Therapists carry this hand-held controller, drop it, and park it on a steel shelf behind the patient's back; the part is its rear half. With the centre of the underside as datum, the front half is 140 × 92 mm with 12 mm corners and meets it 13 mm up. Between them lies a touchscreen unit, 110 × 80 mm, whose underside is 9 mm up. Four tapping screws, 2.9 × 13 mm, enter from below at 62 mm to each side and 38 mm up and down, and must reach 7 mm into the front half. A cord with a 9 mm neck leaves 45 mm right and 6 mm below centre. Two magnets, 12 mm across and 3 mm thick, must touch the shelf. 80 a year.

At 80 a year this tray is sintered from PA12, which survives drops and needs no mould. Floor and walls are 3 mm, and the lower edge is rounded at 5 mm for the hand.

The magnets pull hardest on bare steel, so their 12.1 mm pockets open through the underside and are 3 mm deep. That is the whole floor, so a 17 mm boss closes each pocket from above. It is 6 mm high and ends at 9 mm, where it also supports the touchscreen.

Screw posts, 10 mm across, stand in the corners, 2 mm clear of the screen. The heads sink 7 mm into them. A 13 mm screw then ends 20 mm up, which gives the 7 mm of grip in the front half and keeps the heads off the shelf. A plain 9 mm hole takes the cord's neck.

The model, in FreeCAD:

```python
"""Controller back."""

import FreeCAD as App
import Part
from FreeCAD import Vector

CONTROLLER = (140, 92, 24)
CORD_AT = (45, -6)
CONTROLLER_SCREWS = [(x, y) for x in (-62, 62) for y in (-38, 38)]


def tile(w, h, radius, z0, z1):
    """A centred block with rounded upright corners, from z0 to z1."""
    block = Part.makeBox(w, h, z1 - z0, Vector(-w / 2, -h / 2, z0))
    return block.makeFillet(radius, [e for e in block.Edges if e.BoundBox.ZLength > 1])


def disc(d, x, y, z0, z1):
    """An upright cylinder from z0 to z1."""
    return Part.makeCylinder(d / 2, z1 - z0, Vector(x, y, z0))


CONTROLLER_SPLIT = 13
CONTROLLER_MAGNETS = [(-18, 0), (18, 0)]


def make_controller_back():
    w, h, _ = CONTROLLER
    piece = tile(w, h, 12, 0, CONTROLLER_SPLIT)
    rim = [e for e in piece.Edges if abs(e.CenterOfMass.z) < 0.01]
    piece = piece.makeFillet(5, rim)
    piece = piece.cut(tile(w - 6, h - 6, 9, 3, CONTROLLER_SPLIT))

    posts = [disc(10, x, y, 3, CONTROLLER_SPLIT) for x, y in CONTROLLER_SCREWS]
    posts += [disc(17, x, y, 3, 9) for x, y in CONTROLLER_MAGNETS]
    piece = piece.multiFuse(posts).removeSplitter()

    bores = [disc(12.1, x, y, 0, 3) for x, y in CONTROLLER_MAGNETS]
    for x, y in CONTROLLER_SCREWS:
        bores.append(disc(6, x, y, 0, 7))
        bores.append(disc(3.2, x, y, 7, CONTROLLER_SPLIT))
    bores.append(disc(9, *CORD_AT, 0, 3))
    for bore in bores:
        piece = piece.cut(bore)
    return piece.removeSplitter()


result = make_controller_back()
Part.show(result)
```
